- A hand lever that clamps a folding drone arm open and stays shut by itself in flight.
- Datum: the axis of a cross pin, 10 mm in diameter and 23 mm long, on which the lever turns.
- An M5 screw passes through the middle of the pin, square to it. Its 8.5 mm head faces outboard and must be reachable with a key to set the clamping force.
- Shut, the lever presses on a flat flange 12 mm inboard of the pin. Turned 100 degrees, it must free at least 1.5 mm.
- The arm is a 50 mm tube. Its axis passes 50 mm below the pin and 15 mm to one side, measured 19 mm inboard, and rises 10 degrees outboard. The shut lever rests on it.
- Hand force: up to 90 N at the end.
- Outdoors, with dirt and gloves. 60,000 a year.

A lever that must pull a joint tight and then hold itself is a cam that passes dead centre. The cam has a 10 mm radius and its pin hole is 2 mm off centre, which gives the 12 mm to the flange when shut. At 100 degrees it frees 2 mm.

A 9.4 mm slot splits the cam and the first part of the lever, so the screw's head and its key have room. That leaves two cheeks, 6.8 mm wide each. The lever is 90 mm long and thins from 6.4 to 4 mm, with a round tip that lies on the tube.

The worst section is just beyond the cam, where 90 N x 80 mm bends two cheeks about 6.1 mm thick: 7,200 / 85 = 85 MPa. Forged 6061-T6 carries that with room to spare, and has no casting pores in the thin cheeks. The sides slope 4 degrees from the middle to leave the dies. The slot and the 10.1 mm hole are machined.

CAD program (build123d, mm):

```python
"""Front latch handle. The origin is the cam's centre, 2 mm inboard of the pin's axis; x runs along the lever to its tip, y along the pin, z away from the tube."""

import math
from functools import cache
from build123d import *

FRONT, REAR = -1, 1
KINK = {FRONT: 10, REAR: -13}  # the tube's rise against the joint's face
LATCH_Y = -15
LATCH_Z = 50
CAM_R, CAM_THROW, CAM_PAST, HANDLE_LENGTH, HANDLE_W, HANDLE_TIP = 10, 2, 8, 90, 23, 3.5
ROOT_FLANGE = 7
TUBE_D = 50
CUT, KEEP = Mode.SUBTRACT, Mode.INTERSECT
HERE = Location()
ALONG_X, ALONG_Y = Plane.YZ.location, Plane.XZ.location  # sketches in (y, z) rising along x, and in (x, z) rising along -y


def sin(degrees):
    return math.sin(math.radians(degrees))


def cos(degrees):
    return math.cos(math.radians(degrees))


def tan(degrees):
    return math.tan(math.radians(degrees))


def spot(on, x=0, y=0, z=0):
    return (on * Pos(x, y, z)).position


def outline(points):
    """A polygon; a third number rounds that corner."""
    clockwise = sum(a[0] * b[1] - a[1] * b[0] for a, b in zip(points, [*points[1:], points[0]])) < 0
    with BuildSketch() as drawn:
        Polygon(*[p[:2] for p in (points[::-1] if clockwise else points)], align=None)
        for x, y, radius in (p for p in points if len(p) == 3):
            fillet(drawn.vertices().sort_by_distance((x, y, 0))[0], radius)
    return drawn.sketch


def pad(sketch, z0, z1, draft=0, on=HERE, mode=Mode.ADD):
    """Extrudes the sketch from z0 to z1, narrowing by the draft."""
    solids = extrude(sketch, abs(z1 - z0), dir=(0, 0, 1), mode=Mode.PRIVATE).solids()
    if draft:
        solids = [s.draft(s.faces().sort_by(Axis.Z)[1:-1], Plane.XY, draft) for s in solids]
    add([on * Pos(0, 0, z0) * (s if z1 > z0 else s.mirror(Plane.XY)) for s in solids], mode=mode)


def spun(profile, on=HERE):
    return on * revolve(ALONG_Y * outline(profile), Axis.Z, mode=Mode.PRIVATE)


def drilled(places, d, depth, start=0, ream=False, blind=False):
    """Holes that run down from each place, beginning start below it."""
    return [dict(at=p * Pos(0, 0, -start), d=d, depth=depth, ream=ream, blind=blind, pitch=0) for p in places]


def drill(holes):
    bores = []
    for h in holes:
        r, depth = h["d"] / 2, h["depth"]
        core, floor = r - h["pitch"] / 2, depth + 3 * h["pitch"]
        run_out = [(core, -depth), (core, -floor)] if h["pitch"] else []
        end = [*run_out, (0, -floor - 0.6 * core)] if h["blind"] else [(0, -depth)]
        bores.append(spun([(0, 0.5), (r, 0.5), (r, -depth), *end], h["at"]))
    if bores:
        add(bores, mode=CUT)


def kinked(end):
    return Rot(0, -KINK[end], 0)


CAM_X = ROOT_FLANGE + CAM_R + CAM_THROW * cos(CAM_PAST)
SHORT_PIN = 17
LONG_PIN = 23
LATCH_PIN_D = {SHORT_PIN: 8, LONG_PIN: 10}


def handle_rest(end):
    """The cam's centre and the lever's line against the pin, with the cam past centre and the tip on the tube."""
    centre = Pos(-CAM_THROW * cos(CAM_PAST), 0, CAM_THROW * sin(CAM_PAST))
    height = spot(kinked(end).inverse() * Pos(CAM_X, 0, LATCH_Z) * centre).Z
    edge = abs(LATCH_Y) - HANDLE_W / 2 + HANDLE_TIP * tan(4)
    drop = height - math.sqrt((TUBE_D / 2) ** 2 - edge ** 2) - HANDLE_TIP
    return centre * Rot(0, math.degrees(math.asin(drop / HANDLE_LENGTH)) - KINK[end], 0)


def handle_holes(end):
    return drilled([handle_rest(end).inverse() * Pos(0, -HANDLE_W / 2, 0) * ALONG_Y], LATCH_PIN_D[LONG_PIN] + 0.1, HANDLE_W, ream=True)


HANDLE_SLOT = [(-CAM_R - 8, -4.7), (54, -4.7, 2.7), (54, 4.7, 2.7), (-CAM_R - 8, 4.7)]  # room for the screw and its key


@cache
def make_latch_handle(end, raw=False):
    w, lean = HANDLE_W / 2, 12 * tan(4)
    with BuildPart() as part:
        with BuildSketch(Plane.XZ) as side:
            Circle(CAM_R)
            Polygon((0, -3.2), (HANDLE_LENGTH, -2), (HANDLE_LENGTH, 2), (0, 3.2), align=None)
            with Locations((HANDLE_LENGTH, 0)):
                Circle(HANDLE_TIP)
            fillet(side.vertices().filter_by_position(Axis.X, 5, HANDLE_LENGTH - 1), 4)
        extrude(amount=w + 1, both=True)
        pad(outline([(w, 0), (w - lean, 12), (lean - w, 12), (-w, 0), (lean - w, -12), (w - lean, -12)]), -CAM_R - 1, HANDLE_LENGTH + 5, on=ALONG_X, mode=KEEP)
        if not raw:
            pad(outline(HANDLE_SLOT), -CAM_R - 1, CAM_R + 1, mode=CUT)
            drill(handle_holes(end))
    return part.part


raw = False

result = make_latch_handle(FRONT, raw)
```
